Design the catch that locks a two-pole breaker behind the lower lip of a 35 mm rail. Datums: case bottom (z), rail face (y, rearward), joint between the poles (x).

The lip is 1 mm thick and ends at z 27.65. Released, the catch must withdraw to z 27.35.

It slides in a track from y 1.1 to 4.05:
- z -1 to 23: x 0 to 3.75
- z 20.6 to 25.6: x ±8.15
- above z 24.3: x ±6.15, open to the rear and forward to y 0.5

A spring, 2.6 mm across, stands at x -1.4, y 2.6, from z 14.5 to 24.5. It pushes up with 6.2 N, and 10.4 N when released. A screwdriver from the front pushes down below z 3.7, between x 0 and -6.8.

Pushing the handle with 60 N, 73.5 mm before the rail, pulls the catch with 60 × 73.5 / 35 = 126 N. Take up the lip's play. Indoors; 100,000 yearly.

One flat moulding does the locking, guiding and releasing. Its outline runs through a 2.6 mm plate, from which only the nose stands out to the front and rear, so a simple two-part mould forms it in glass-filled polyamide.

The 12 mm wide nose reaches z 29.65, and 2.3 mm of travel brings it down to 27.35. Its front face tapers by 0.6 mm over that height. The spring drives this wedge up until it touches the 1 mm lip, with 1.15 mm of nose behind it, and so takes up the play. The nose's rear edge is bevelled, to ride over the lip when the breaker is pushed onto the rail. For this the bevel must start below the lip's end at z 27.65. On a nose that ends flush with the plate, at y 3.9, it starts only at z 28.24, and the flat face below it butts against the lip. So the nose reaches 1.4 mm further back, to y 5.3, and the bevel starts at z 27.35.

Wings 16 mm wide guide the slider and stop it at both ends. The stem runs down on one side of the joint only, which leaves the other side to the spring; a notch under the nose seats the spring's upper end. At the bottom, a foot reaches 6.5 mm across under the screwdriver. The 126 N pull acts 3 mm above the support behind the wings, and the stem must hold the slider upright: up to 126 × 3 / (3.45 × 2.6² / 6) = 97 MPa, to be tested.

The model, in build123d:

```python
"""Rail slider. One catch for both poles. Its ramp rides over the rail's lip, and the taper behind it wedges the lip fast.
Here y counts from 1.3 mm behind the rail's face."""

from build123d import *

HEIGHT = 90
PLAY = 0.2
FIT = 0.15
MID = HEIGHT / 2
BACK = 5.5
RAIL = 35.3
LIP = 1.3
RAIL_LO = MID - RAIL / 2
SLIDER_W, SLIDER_STEM, SLIDER_T, SLIDER_TRAVEL, WEDGE = 12, 3.6, 2.6, 2.3, 0.6
WING_W, WING_Z, FOOT_W, FOOT_Z = 16, (23, 25.5), 6.5, 2.1
RAIL_SEAT = Vector(LIP + SLIDER_T / 2, 14.5)
RAIL_SPRING_L = 10  # fitted length


def at(x):
    return Plane.YZ.offset(x)


def outline(*points, mode=Mode.ADD):
    face = Face(Wire.make_polygon([Vector(p) for p in points]))
    add(face if face.normal_at().Z > 0 else -face, mode=mode)


top, root = RAIL_LO + SLIDER_TRAVEL, RAIL_LO - 0.5
bay = RAIL_SEAT.Y + RAIL_SPRING_L
wing = [(WING_W / 2, WING_Z[0]), (WING_W / 2, WING_Z[1]), (SLIDER_W / 2, WING_Z[1]), (SLIDER_W / 2, top)]
with BuildPart() as slider:
    with BuildSketch(at(0)):
        outline((0, FIT), (SLIDER_T, FIT), (SLIDER_T, root), (BACK - LIP - PLAY, root), (BACK - LIP - PLAY, RAIL_LO),
                (0.4, top), (0, top), (-WEDGE, RAIL_LO), (-WEDGE, root), (0, root))
    extrude(amount=WING_W / 2, both=True)
    with BuildSketch(Plane.XZ):
        outline((-FOOT_W, 0), (SLIDER_STEM, 0), (SLIDER_STEM, WING_Z[0]), *wing, *[(-x, z) for x, z in reversed(wing)],
                (-3, WING_Z[0]), (-3, bay), (FIT, bay), (FIT, FOOT_Z + 0.6), (-0.5, FOOT_Z), (-FOOT_W, FOOT_Z))
    extrude(amount=BACK, both=True, mode=Mode.INTERSECT)  # deep enough to keep the whole ramp behind the plate

result = slider.part
```
